Under a mains power board, the earthed steel floor needs an insulating layer. Positions are x from the case's left side and y from its front; heights are from the case's underside.

The floor's surface is at 1 mm and is flat from x = 2 to 93. The board covers x = 5 to 90, but in front of y = 42 it ends at x = 54 to make room for the mains inlet. Its underside is at 6 mm, and cut leads hang 1.5 mm below it. On the board, parts with dangerous voltage lie between y = 45 and 190; the inlet's live tags are 17 mm above the floor.

Board posts, 4.2 mm in diameter, stand at (11.5, 30), (85.5, 47), (11.5, 148) and (85.5, 146.5), with more from y = 221 back. A front plate lies on the floor up to y = 23. The earth stud at (72, 34) needs bare metal under its 8 mm washer.

Working voltage reaches 400 V. The layer must stay put during assembly and not feed a flame. 100,000 a year.

Leads end at 4.5 mm, 3.5 mm above the floor. That air gap insulates as long as every lead is trimmed properly; the liner covers the case where one isn't. A self-adhesive polycarbonate film, V0 and 0.4 mm thick, takes almost nothing from the gap and needs no fasteners. It is cut flat on a steel-rule die, which is cheap and wants rounded corners, here 2 mm.

The film spans x = 3.5 to 91.5, so it passes the board's edges by 1.5 mm and still lies on the flat of the floor. It runs from y = 23.5, just behind the front plate, to y = 216, well past the dangerous parts and short of the rear posts. That leaves only four holes. They are 4.8 mm, 0.3 mm clear round each post.

At the front right, the outline steps back to y = 40 for x above 56. This leaves the earth stud on bare metal.

CAD program (CadQuery, mm):

```python
"""Liner. x and y are the case's; z = 0 is the floor's surface, 1 mm above the case's underside."""

import cadquery as cq

BOTTOM_FLANGE = 23
BOARD_X = (5, 90)
INLET_NOTCH = (54, 42)
STANDOFFS = [(11.5, 30), (85.5, 47), (11.5, 148), (85.5, 146.5), (11.5, 221), (85.5, 229), (49, 231)]
STANDOFF_D = 4.2
LINER_T = 0.4
LINER_Y = (BOTTOM_FLANGE + 0.5, 216)

(front, rear), (left, right), (step_x, step_y) = LINER_Y, (BOARD_X[0] - 1.5, BOARD_X[1] + 1.5), (INLET_NOTCH[0] + 2, INLET_NOTCH[1] - 2)
liner = (
    cq.Workplane("XY")
    .polyline([(left, front), (step_x, front), (step_x, step_y), (right, step_y), (right, rear), (left, rear)])
    .close()
    .extrude(LINER_T)
    .edges("|Z")
    .fillet(2)
    .faces(">Z")
    .workplane(origin=(0, 0, 0))
    .pushPoints(STANDOFFS[:4])
    .hole(STANDOFF_D + 2 * 0.3)
)

result = liner
```
